Inside each outlet of our grease pump a 7 mm ball lifts to let grease out and drops to hold 276 bar in the line. Your part limits its lift to between 1 and 1.5 mm, backs its spring, and lets the grease through.

Datum: a shoulder in the barrel, where a 7.5 mm bore opens to 9 mm; z outward. The closed ball's top is at z -6.2. Its spring is 4 mm inside and 5 outside, and ends at z 0. An M10 × 1 thread begins at z 1.5. A hollow bolt with a 3.5 mm bore ends at z 8.9. Grease passes at 127 mm³ a stroke, 22 strokes a minute. The lift must not depend on the fitter's care. 4,000 a year.

To make the lift independent of the fitter, the screw is tightened down on the barrel's shoulder. Its length below that face then sets everything: a 5 mm pin leaves the ball 1.2 mm to rise. The pin is 3 mm thick, so it also guides the spring, whose end rests on the screw's face.

Pressure is nearly equal on both sides, so plain free-cutting steel will do, turned from bar.

The nose is 8.7 mm across and 3 long, to pass below the thread and reach the shoulder. Two 2 mm holes, 2.7 mm off centre, lie inside the 7.5 mm bore and carry the grease past the pin.

They do not line up with the hollow bolt's bore. The 1.5 mm driver's slot runs across both and joins them to it. The screw ends at z 7.5, 1.4 mm short of the bolt.

The model, in FreeCAD:

```python
"""Check screw."""

import FreeCAD as App
import Part
from FreeCAD import Vector

M10 = (10, 1, 9)
CHECK_L = 7.5
CHECK_NOSE = 3
CHECK_PIN = 5
CHECK_HOLE, CHECK_HOLE_R, CHECK_SLOT = 2, 2.7, 1.5
CHECK_SCREW = [(3, -CHECK_PIN), (3, 0), (8.7, 0), (8.7, CHECK_NOSE), (M10[0], CHECK_NOSE + 0.65), (M10[0], CHECK_L)]


def half(outline):
    """The half section of a round outline."""
    points = [Vector(0, 0, outline[0][1])]
    points += [Vector(d / 2, 0, z) for d, z in outline]
    points += [Vector(0, 0, outline[-1][1]), points[0]]
    return Part.Face(Part.makePolygon(points))


# tightened on a shoulder, which sets the ball's lift
screw = half(CHECK_SCREW).revolve(Vector(0, 0, 0), Vector(0, 0, 1), 360)
for x in (CHECK_HOLE_R, -CHECK_HOLE_R):
    screw = screw.cut(Part.makeCylinder(CHECK_HOLE / 2, CHECK_L + 2, Vector(x, 0, -1)))
# the driver's slot also joins both holes to the hollow bolt's bore
slot_l = M10[0] + 1
screw = screw.cut(Part.makeBox(slot_l, CHECK_SLOT, CHECK_SLOT, Vector(-slot_l / 2, -CHECK_SLOT / 2, CHECK_L - CHECK_SLOT)))

result = screw.removeSplitter()
Part.show(result)
```
